Users set a laboratory shaker through a keypad that covers its sloping front panel, is pressed with 2 to 4 N and is wiped with 70% ethanol. With u across and v up the slope, it lies on the panel's face in a recess that is 191.6 mm wide there and runs from v = -67.3 to 0.3, with a front edge bowed to 215.3 mm radius, corners of 27.3 and 13.3 mm, and a lip 1.3 mm above the panel. Eight switch plungers at u = 16.5, 35.5, 54.5 and 73.5 and v = -18 and -35.5 end 0.5 mm above the panel, travel 0.25 mm and must not be held down at rest, and a clear 71 x 24.5 mm pane, flush with the panel and centred at (-44, -21), covers the panel's 65 x 18.5 mm display window; the yearly need is 1,000.

One film over the whole panel leaves no gaps round the keys for ethanol to enter. I choose 0.3 mm PET, which stands the wiping and bends under a finger. The keys are embossed warm, then window and outline are trimmed.

Each key is raised 0.7 mm, so its underside clears the plunger by 0.2 mm and a slightly tall switch isn't held down. A press takes 0.2 + 0.25 = 0.45 mm, so the film doesn't reach the panel first. The key tops end 1 mm above the panel, 0.3 mm below the recess's lip.

The keys are 13 mm across on top and 14.4 mm at the foot. Their flanks slope at 45 degrees, where the film thins to 0.3 x cos 45° = 0.21 mm; steeper flanks would thin it more.

The outline, 191 x 67 mm, leaves 0.3 mm all round. The 63 x 16.5 mm window hides the edge of the panel's own window and laps the pane by 4 mm, which is the band for its adhesive.

The model, in OpenSCAD:

```openscad
// Keypad.

$fn = 96;

KEYPAD = [191, -67, 0, 215, 27, 13];  // width, front, back, nose_r, front_r, back_r
FILM_T = 0.3;
KEYS = [for (j = [0:1], i = [0:3]) [16.5 + 19 * i, -18 - 17.5 * j]];
KEY_D = 13;
KEY_H = 0.7;
DISPLAY_AT = [-44, -21];
WINDOW = [63, 16.5, 3];  // width, height, corner radius
eps = 0.01;

// An outline with straight sides and back and a bowed front.
module bowed(width, front, back, nose_r, front_r, back_r) {
    nose_y = front + nose_r;
    front_x = width / 2 - front_r;
    a = asin(front_x / (nose_r - front_r));  // half angle of the bow
    steps = 24;

    hull() {
        polygon([for (i = [-steps:steps])
            [nose_r * sin(a * i / steps), nose_y - nose_r * cos(a * i / steps)]]);
        for (side = [-1, 1]) {
            translate([side * front_x, nose_y - (nose_r - front_r) * cos(a)])
                circle(front_r);
            translate([side * (width / 2 - back_r), back - back_r])
                circle(back_r);
        }
    }
}

module keypad_face() {
    difference() {
        bowed(KEYPAD[0], KEYPAD[1], KEYPAD[2], KEYPAD[3], KEYPAD[4], KEYPAD[5]);
        translate(DISPLAY_AT)
            offset(r = WINDOW[2])
                square([WINDOW[0] - 2 * WINDOW[2], WINDOW[1] - 2 * WINDOW[2]], center = true);
    }
}

// 45 degree domes that stand on z, with a foot that reaches eps below it.
module key_domes(z) {
    for (at = KEYS)
        translate([at[0], at[1], z]) {
            cylinder(h = KEY_H, d1 = KEY_D + 2 * KEY_H, d2 = KEY_D);
            translate([0, 0, -eps])
                cylinder(h = 2 * eps, d1 = KEY_D + 2 * KEY_H, d2 = KEY_D + 2 * KEY_H - 2 * eps);
        }
}

difference() {
    union() {
        linear_extrude(FILM_T) keypad_face();
        key_domes(FILM_T);
    }
    key_domes(0);
}
```
